Design the ring that closes the front of a hand-cranked meat grinder. Tightened by hand, it presses the perforated plate onto the knife behind it, and it comes off at every wash.

Distances run rearward from the plate's front face:
- plate 54 mm across, holes out to 43 mm diameter, all to stay open;
- barrel mouth at 1.5 mm, with an M60 × 2 outside thread to 15.5 mm;
- as the knife wears, the ring must be able to follow by 1.5 mm;
- meat pushes the plate forward with 800 N;
- the table is 90 mm below the axis, and a dish 40 mm high stands under the ring;
- hands are wet and greasy, and no tool is used.

The ring meets meat juice, washing and oil. We need 50,000 a year.

Greasy hands need something to push against, so the ring has six lugs, out to 43.5 mm radius. That still leaves 6.5 mm above the dish. Lugs with rounded edges and only some 4 mm of upright side come straight out of a sand mould, and grey iron is cheap and stiff enough; the inside is bored and threaded, and the rest tinned.

The front flange is 3.5 mm thick with a 45 mm opening. It clears the outer holes by 1 mm and bears on the plate's rim. Behind it a relief, 3 mm wide and 60.4 mm across, gives the threading tool room to run out and the barrel's mouth room to come forward by the 1.5 mm of wear. The remaining 7.5 mm of thread engages nearly four turns. The body of the ring is 69.5 mm across, which leaves over 4 mm of iron around the thread.

The part in FreeCAD (millimetres):

```python
"""Ring nut. z runs rearward from its own front face; the plate's front face is at z = RING_FLANGE."""

import math

import FreeCAD as App
import Part
from FreeCAD import Vector

RING_M = 60
RING_D, RING_L, RING_PARTING = 69.5, 14, 4
LUGS, LUG = 6, [(32, 16, 0.2, 11), (36, 10.5, 0.3, 9.3), (43.5, 7, 0.8, 7.6)]  # radius, width, front, back
RING_FLANGE, RING_OPENING, RELIEF_D, RELIEF_W = 3.5, 45, 60.4, 3


def lug_section(x, width, front, back, radius):
    y = width / 2
    inset = radius * (1 - math.sqrt(0.5))
    ends = [
        Vector(x, -y + radius, front),
        Vector(x, y - radius, front),
        Vector(x, y, front + radius),
        Vector(x, y, back - radius),
        Vector(x, y - radius, back),
        Vector(x, -y + radius, back),
        Vector(x, -y, back - radius),
        Vector(x, -y, front + radius),
    ]
    middles = [
        Vector(x, y - inset, front + inset),
        Vector(x, y - inset, back - inset),
        Vector(x, -y + inset, back - inset),
        Vector(x, -y + inset, front + inset),
    ]
    edges = []
    for i, middle in enumerate(middles):
        start, end, following = ends[2 * i], ends[2 * i + 1], ends[(2 * i + 2) % 8]
        edges.append(Part.LineSegment(start, end).toShape())
        edges.append(Part.Arc(end, middle, following).toShape())
    return Part.Wire(edges)


def ring_outside():
    sections = [lug_section(x, width, front, back, 3) for x, width, front, back in LUG]
    lug = Part.makeLoft(sections, True)
    tip = max(lug.Faces, key=lambda face: face.CenterOfMass.x)
    lug = lug.makeFillet(1.5, tip.Edges)

    front, back = RING_D / 2 - 0.3, RING_D / 2 - 0.6
    part = Part.makeCone(front, RING_D / 2, RING_PARTING).fuse(
        Part.makeCone(RING_D / 2, back, RING_L - RING_PARTING, Vector(0, 0, RING_PARTING))
    )
    rims = [
        edge
        for edge in part.Edges
        if isinstance(edge.Curve, Part.Circle) and abs(edge.Curve.Center.z - RING_PARTING) > 0.1
    ]
    part = part.makeFillet(2, rims)
    for i in range(LUGS):
        part = part.fuse(lug.rotated(Vector(0, 0, 0), Vector(0, 0, 1), i * 360 / LUGS))
    return part


opening = Part.makeCylinder(RING_OPENING / 2, RING_L)
seat = Vector(0, 0, RING_FLANGE)
bore = Part.makeCylinder(RING_M / 2, RING_L, seat)
relief = Part.makeCylinder(RELIEF_D / 2, RELIEF_W, seat)

result = ring_outside().cut(opening).cut(bore).cut(relief).removeSplitter()
Part.show(result)
```
